In a small letter scale, a lever with two cheeks straddles a flat upright, and turns about one thin pin. Something must keep the upright midway between the cheeks without adding friction.

- Clear gap between the cheeks: 12 mm. Upright: 2.5 mm thick, in the middle.
- Pin: 1.2 mm, hardened steel, fixed in the upright, running through both cheeks, which are brass.
- Flat face on the narrower upright: 4 mm high, 3.1 mm wide.
- Side play wanted: 0.2 mm on each side of the upright.
- No load but light sideways nudges. Runs dry, indoors.
- One on each side at two such pivots: four per scale, 80,000 a year.

Each side has (12 - 2.5) / 2 = 4.75 mm of room. Less 0.2 mm of play, the spacer is a plain sleeve 4.55 mm long.

Its bore is 1.3 mm, so it hangs loose on the 1.2 mm pin and carries none of the pivot's load. The outside is 3 mm: that leaves a wall of 0.85 mm, and the end face lies wholly on the narrower upright's flat, which is 3.1 mm wide.

It is turned from C360 brass, which cuts cleanly and runs dry against the steel pin. On the brass cheeks it rubs only at a light nudge, which brass on brass bears dry. The bar already has the outside diameter, so at 80,000 a year each piece needs only facing, drilling and parting off. Both ends are alike, and it cannot be fitted the wrong way round.

The part in OpenSCAD (millimetres):

```openscad
// Spacer.

$fn = 96;

GAP = 0.2;
SPACER_D = 3;  // four of them keep the uprights midway between the cheeks
SPACER_BORE = 1.3;
COLUMN_T = 2.5;
LEVER_T = 1.5;
U_W = 15;  // over both cheeks
LEVER_Y = LEVER_T - U_W / 2;
SPACER_L = -LEVER_Y - COLUMN_T / 2 - GAP;
eps = 0.01;

module spacer(d, bore, length) {
    difference() {
        cylinder(d = d, h = length);
        translate([0, 0, -eps])
            cylinder(d = bore, h = length + 2 * eps);
    }
}

spacer(SPACER_D, SPACER_BORE, SPACER_L);
```
